At the foot of a sushi-rice machine, a flap closes the outlet for transport and folds down as a crumb tray in use. From the front face, centreline and counter: it turns on two 5 mm pins, 9 mm back and 17 up, that reach 40 mm inward from walls at 112 either side; magnetic catches present their faces 10 mm back, 92 to 112 out, at height 68; and 6 mm studs, 12.5 back and 32.4 up, reach 14 mm in from the walls to stop it when open. A carrier slides out over it 23 mm above the counter, a front cover begins at height 98, with legs 108.5 to 111 out that reach down to 92 and a lip 8.3 mm back that reaches down to 93, screw heads 9.5 mm across, 6.5 back and 49.5 up, stand in from the walls to 110.1 out, a user may press 26 N on its free edge (2 N m at the hinge), and it must come off by hand for washing (1,500 a year).

Coming off by hand rules out a captive hinge. The ABS moulding therefore has slots 5.3 mm wide that snap over the pins. A barb on a freed leaf narrows each slot to 4.2, so the 5 mm pin must spread it by 0.8. Two slides form the slots.

Round-ended lugs reach behind the pins and swing up against the studs at 93°. With the pins centred in their slots, the lip then hangs about 0.5 mm above the counter. The play of 0.15 mm a side lets it sink by 0.15 × 77.5 / 10.3 = 1.1 mm, so it comes to rest on the counter, which carries the hand. Where the machine stands at the counter's edge, the lugs alone carry it. At 26 N the moment is 26 × 77.5 = 2,015 N mm; on a lever of 10.3 mm that is 196 N, or 98 N a lug.

The skin is 2.5 mm thick, with a rim 8 mm deep that makes a shallow dish when open. The thicker hinge barrel is cored between the webs that run on the pins. Two bar magnets under welded caps meet the catches, and a finger lip 114 mm wide stands 3.5 mm proud.

The model, in build123d:

```python
"""Tray."""

from math import cos, radians, sin, tan
from build123d import *

WALL_X = 112  # inner faces of the stainless side walls
SKIN = 2.5
DRAFT = 0.6
INSIDE_R = 1.2
ROOT_R = 1
BAR_MAGNET, MAGNET_CAP_T, MAGNET_LEDGE = (6, 20, 5), 1, 1.1  # each magnet is sealed in under a welded cap
LID_MAGNET, LID_MAGNET_Z = (103, 27), 304  # place of another part's magnet, which the tray doesn't use
GRIP_HALF = 57
GRIP_H = 13
GRIP_OUT = 3.5
FRONT_HALF = 111
COVER_MAGNET = (-104, 170)
COVER_MAGNET_Y = 18
TRAY_Z0, TRAY_SILL_Z, TRAY_Z1, TRAY_BARREL_HALF, TRAY_RIM = 12, 20, 94.5, 88, 8
PIVOT_Y, PIVOT_Z, PIVOT_D, PIVOT_BORE, PIVOT_L = 9, 17, 5, 5.3, 40
LUG_X, LUG_W, LUG_END, LUG_R = 98, 12, (17.5, 9.3), 4.5  # centre and radius of its round end
LUG_LEAN, LUG_Z1 = 25, 25  # its back, which meets the stop
SLOT_LEAN, BARB, WEB_X, WEB_T = 6, 0.8, 73, 3  # its slots snap over the pins; two thirds open, it pulls off for washing
TRAY_MAGNET_X, TRAY_MAGNET_Y, CATCH_Z = 98, 10, 68
X = Vector(1, 0, 0)
Y = Vector(0, 1, 0)
SIDES = (-1, 1)


def polar(centre, length, angle):
    return centre[0] + length * cos(radians(angle)), centre[1] + length * sin(radians(angle))


def side(x):
    """The plane across the machine at x; its coordinates are y and z."""
    return Plane.YZ.offset(x)


def front(y):
    """The plane at y that faces the user; its coordinates are x and z."""
    return Plane.XZ.offset(-y)


def shape(plane, *corners):
    """A polygon on the plane; a corner is (u, v), or (u, v, radius) if it is rounded."""
    clockwise = sum(a[0] * b[1] - a[1] * b[0] for a, b in zip(corners, corners[1:] + corners[:1])) < 0
    with BuildSketch(plane) as sketch:
        Polygon(*[c[:2] for c in corners[::-1 if clockwise else 1]], align=None)
        for u, v, radius in (c for c in corners if len(c) > 2 and c[2]):
            fillet(sketch.vertices().sort_by_distance((u, v, 0))[0], radius)
    return sketch.sketch


def rect(plane, u0, u1, v0, v1, radius=0):
    radii = radius if isinstance(radius, (tuple, list)) else [radius] * 4
    return shape(plane, *[(*c, r) for c, r in zip([(u0, v0), (u1, v0), (u1, v1), (u0, v1)], radii)])


def both_sides(*corners):
    """The right half of an outline, completed by its mirror image."""
    return [*corners, *[(-c[0], *c[1:]) for c in reversed(corners)]]


def slot(plane, centre, length, width, angle=0):
    with BuildSketch(plane) as sketch:
        with Locations(centre):
            SlotOverall(length, width, rotation=angle)
    return sketch.sketch


def lean(length, angle=DRAFT):
    return length * tan(radians(angle))


def pocket_of(section, depth, radius=INSIDE_R):
    """The room of a moulded pocket, with draft and a rounded floor."""
    with BuildPart() as room:
        extrude(section, amount=depth, taper=1)
        fillet(room.faces().sort_by(Axis((0, 0, 0), section.face().normal_at()))[-1].edges(), radius)
    return room.part


def grip(z0, z1, inset, radius):
    """A finger lip between two heights, with round corners at z1."""
    half, z1 = GRIP_HALF - inset, z1 + (inset if z1 < z0 else -inset)
    with BuildPart() as lip:
        outline = shape(front(SKIN / 2 + inset), *both_sides((half, z0), (half - 0.2, z1, radius - inset)))
        extrude(outline, amount=SKIN / 2 + GRIP_OUT)
        face = inset - GRIP_OUT
        extrude(shape(side(0), (face, z0), (face + lean(abs(z1 - z0), 1), z1), (10, z1), (10, z0)), amount=GRIP_HALF, both=True, mode=Mode.INTERSECT)
        fillet([e for e in lip.faces().sort_by(Axis.Y)[0].edges() if abs(e.center().Z - z0) > 0.1], 2 - 0.6 * inset)
    return lip.part


def bar_outline(grow):
    return [s * (size / 2 + grow) for size in BAR_MAGNET[:2] for s in SIDES]


def magnet_seat(mouth, depth, cored):
    """A boss from that plane back to the wall, with a ledge for the cap, the magnet's pocket, and a core below it."""
    with BuildPart() as boss:
        extrude(rect(mouth, *bar_outline(MAGNET_LEDGE + 1.2), 2.2), amount=depth, taper=-1)
        extrude(rect(mouth, *bar_outline(MAGNET_LEDGE), 1), amount=MAGNET_CAP_T, mode=Mode.SUBTRACT)
        extrude(rect(mouth, *bar_outline(0.15)), amount=MAGNET_CAP_T + BAR_MAGNET[2], taper=DRAFT, mode=Mode.SUBTRACT)
        if cored:
            extrude(rect(mouth, *bar_outline(-0.8), 1), amount=depth, taper=1, mode=Mode.SUBTRACT)
    return boss.part


MAGNET_SEATS = [Plane((*LID_MAGNET, LID_MAGNET_Z)), Plane((COVER_MAGNET[0], COVER_MAGNET_Y, COVER_MAGNET[1]), x_dir=X, z_dir=-Y),
                *(Plane((s * TRAY_MAGNET_X, TRAY_MAGNET_Y, CATCH_Z), x_dir=X, z_dir=-Y) for s in SIDES)]


def pivot_slot(s, length=PIVOT_L + 2):
    """Open downward, past a barb that narrows it at the inner end."""
    pivot, r, down, x = (PIVOT_Y, PIVOT_Z), PIVOT_BORE / 2, SLOT_LEAN - 90, WALL_X - PIVOT_L - 1
    tip = PIVOT_D - BARB - r
    barb = [polar(polar(pivot, along, down), aside, SLOT_LEAN) for along, aside in ((1.1, r + 0.2), (2.2, tip), (2.6, tip), (5, r + 0.2))]
    with BuildPart() as way:
        extrude(slot(side(s * x), polar(pivot, 3, down), PIVOT_BORE + 6, PIVOT_BORE, down), amount=s * length)
        extrude(shape(side(s * x), *barb), amount=s * (WEB_X + WEB_T - x), mode=Mode.SUBTRACT)
    return way.part


def lug_mouths():
    with BuildPart() as mouths:
        r = PIVOT_BORE / 2
        for s in SIDES:
            extrude(shape(side(s * LUG_X), (PIVOT_Y, PIVOT_Z - r), (PIVOT_Y, PIVOT_Z + r), (-1, PIVOT_Z + r + 0.2), (-1, PIVOT_Z - r - 0.4)), amount=LUG_W / 2 + 0.5, both=True)
    return mouths.part


def lug(s):
    """It reaches round the back of the pin, down to a round end."""
    (y, z), x0, x1 = LUG_END, s * LUG_X - LUG_W / 2, s * LUG_X + LUG_W / 2
    heel, bottom = polar(LUG_END, LUG_R, LUG_LEAN), z - LUG_R + 0.2
    with BuildPart() as flanks:
        extrude(rect(front(TRAY_RIM), x0, x1, PIVOT_Z, LUG_Z1 + 1), amount=-16, taper=1)
        extrude(rect(front(y), x0, x1, bottom, PIVOT_Z + 1, (2, 2, 0, 0)), amount=y - PIVOT_Y, both=True, taper=1)
    with BuildPart() as arm:
        with BuildSketch(side(s * LUG_X)):
            with Locations(LUG_END):
                Circle(LUG_R)
            Polygon(heel, (heel[0] - lean(LUG_Z1 - heel[1], LUG_LEAN), LUG_Z1 - 0.2), (TRAY_RIM, LUG_Z1), (TRAY_RIM, PIVOT_Z), (PIVOT_Y + 1.5, PIVOT_Z), (PIVOT_Y + 1.5, PIVOT_Z - 2.5),
                    (y - LUG_R, z + 3), (y - LUG_R, z), align=None)
        extrude(amount=LUG_W, both=True)
        add(flanks.part, mode=Mode.INTERSECT)
        extrude(rect(front(y + LUG_R), s * (LUG_X - LUG_W / 2 + SKIN), s * LUG_X, bottom + SKIN, LUG_Z1 - SKIN, 1), amount=2 * LUG_R - SKIN, taper=1, mode=Mode.SUBTRACT)
        extrude(rect(front(TRAY_RIM), x0, x1, TRAY_SILL_Z + 1, LUG_Z1), amount=TRAY_RIM - 2, taper=-1)
    return arm.part


edge, neck, sill, barrel = FRONT_HALF, FRONT_HALF - 4, TRAY_SILL_Z, TRAY_BARREL_HALF
notch = [(edge, 43), (edge - 1.5, 44.5), (edge - 1.5, 54.5), (edge, 56)]
outline = both_sides((barrel, TRAY_Z0), (barrel, sill), (edge, sill), *notch, (edge, 78.5), (neck, 82), (neck, TRAY_Z1, 4))
pocket = both_sides((neck, sill + SKIN, 2), (neck, 76.5, 2), (neck - SKIN, 80, 2), (neck - SKIN, TRAY_Z1 - SKIN, 2))
with BuildPart() as tray:
    extrude(shape(front(TRAY_RIM), *outline), amount=TRAY_RIM, taper=1)
    extrude(rect(front(TRAY_RIM), -barrel, barrel, TRAY_Z0, sill + SKIN - 0.2), amount=TRAY_RIM - PIVOT_Y - 5, taper=1)
    fillet(tray.faces().sort_by(Axis.Y)[0].edges().sort_by(Axis.Z)[0], 5)
    add(grip(TRAY_Z1 - lean(TRAY_RIM, 1), TRAY_Z1 - GRIP_H + 1, 0, 4))
    add(pocket_of(shape(front(TRAY_RIM), *pocket), TRAY_RIM - SKIN), mode=Mode.SUBTRACT)
    add(pocket_of(rect(front(SKIN + INSIDE_R), -GRIP_HALF + SKIN, GRIP_HALF - SKIN, TRAY_Z1 - GRIP_H + 1 + SKIN, TRAY_Z1 - SKIN - 0.4, 1.5), GRIP_OUT + INSIDE_R), mode=Mode.SUBTRACT)
    for x0, x1 in ((-WEB_X, WEB_X), *((s * (WEB_X + WEB_T), s * (barrel - WEB_T)) for s in SIDES)):  # cored between the webs that the pins run in
        with BuildPart(mode=Mode.SUBTRACT) as hollow:
            extrude(rect(front(PIVOT_Y + 5), x0, x1, TRAY_Z0 + SKIN, sill - 0.2), amount=PIVOT_Y + 5 - 3.2, taper=1)
            fillet(hollow.faces().sort_by(Axis.Y)[0].edges().filter_by(Axis.X), INSIDE_R)
    for s in SIDES:
        add(lug(s))
        leaf = [(WEB_X - 2, TRAY_Z0 - 1), (WEB_X, TRAY_Z0 - 1), (WEB_X, PIVOT_Z - 1.1), (WEB_X + WEB_T + 1, PIVOT_Z - 1.1), (WEB_X + WEB_T + 1, sill - 0.4), (WEB_X - 2, sill - 0.4)]
        extrude(shape(front(PIVOT_Y + 5), *[(s * x, z) for x, z in leaf]), amount=5, mode=Mode.SUBTRACT)  # frees the leaf that carries the barb
    for mouth in MAGNET_SEATS[2:]:  # for the magnets that hold it shut
        with BuildPart() as seat:
            add(magnet_seat(mouth, TRAY_MAGNET_Y - 2, True))
            extrude(rect(mouth.offset(TRAY_MAGNET_Y - SKIN), *bar_outline(MAGNET_LEDGE + SKIN + 0.5), 4), amount=1)
            fillet(seat.edges(Select.NEW).filter_by_position(Axis.Y, SKIN - 0.1, SKIN + 0.1), ROOT_R)
    add(lug_mouths(), mode=Mode.SUBTRACT)
    add([pivot_slot(s) for s in SIDES], mode=Mode.SUBTRACT)

result = tray.part
```
